The foot of a walking machine swings on a single pin that is held on one side only. On the outside is an aluminium strut, 12 mm thick, with a 13.98 mm bore. Inward of it follow a 0.5 mm thrust washer and the foot's stirrup, 20 mm thick, with a 16 mm bronze bush; the stirrup must not slide off. An 18 mm washer and an M6 screw close the strut's outer face. The foot swings from 25° down to 15° up, and 1,000 N may stand on the sole 73 mm inward of the strut. The patient's ankle is close to the inner end. Quantity: 160 a year.

Standing on the foot bends the pin where it enters the strut: 1,000 N × 73 mm = 73 N m. The spigot there is 14 mm with a 6 mm threaded bore, so it sees 280 MPa. Quenched and tempered 42CrMo4, yielding at about 750, carries that; mild steel would not.

Spigot, journal and thread are turned in one chucking, so they run true. The spigot is 14.01 mm, a press fit of 0.03 in the bore. It is 11.8 long, 0.2 short of the strut's face, so the washer pulls on the strut and not on the pin's end.

The journal is 15.95 mm across and 20.6 long: stirrup, thrust washer and 0.1 mm of play. Its shoulder seats on the strut. A 26 mm head, only 2.5 thick to spare the ankle, keeps the stirrup on. The pin is blackened against rust.

The model, in build123d:

```python
"""Ankle pin."""

from build123d import *

SLIDER_T = 12
STIRRUP_T = 20
STIRRUP_PLAY = 0.5
PIN_D = 16
PIN_SPIGOT = 14
PIN_HEAD = 26
PIN_THREAD = 15
HIGH = (Align.CENTER, Align.CENTER, Align.MAX)
CUT = Mode.SUBTRACT


def up(z):
    return Plane.XY.offset(z)


def spots(plane, points, back=False):
    """Places on a face, with Z out of the work; back: the work lies in front of the plane."""
    return [plane.location * Pos(*p) * Rot(180 * back, 0, 0) for p in points]


def holes(plane, points, d, depth, back=False):
    with Locations(*spots(plane, points, back)):
        Cylinder(d / 2, depth, align=HIGH, mode=CUT)


def turned(*profile, mode=Mode.ADD):
    """A half section of (diameter, z), revolved about Z."""
    with BuildSketch(Plane.XZ) as half:
        Polygon(*[(d / 2, z) for d, z in profile], align=None)
    revolve(half.sketch, Axis.Z, mode=mode)


d, journal, end = PIN_D - 0.05, STIRRUP_T + STIRRUP_PLAY + 0.1, SLIDER_T - 0.2
with BuildPart() as pin:
    turned((0, -journal - 2.5), (PIN_HEAD - 2, -journal - 2.5), (PIN_HEAD, -journal - 1.5), (PIN_HEAD, -journal), (d, -journal), (d, 0),
           (PIN_SPIGOT + 0.01, 0), (PIN_SPIGOT + 0.01, end - 0.8), (PIN_SPIGOT - 0.6, end), (0, end))
    holes(up(end), [(0, 0)], 6, PIN_THREAD)

result = pin.part
```
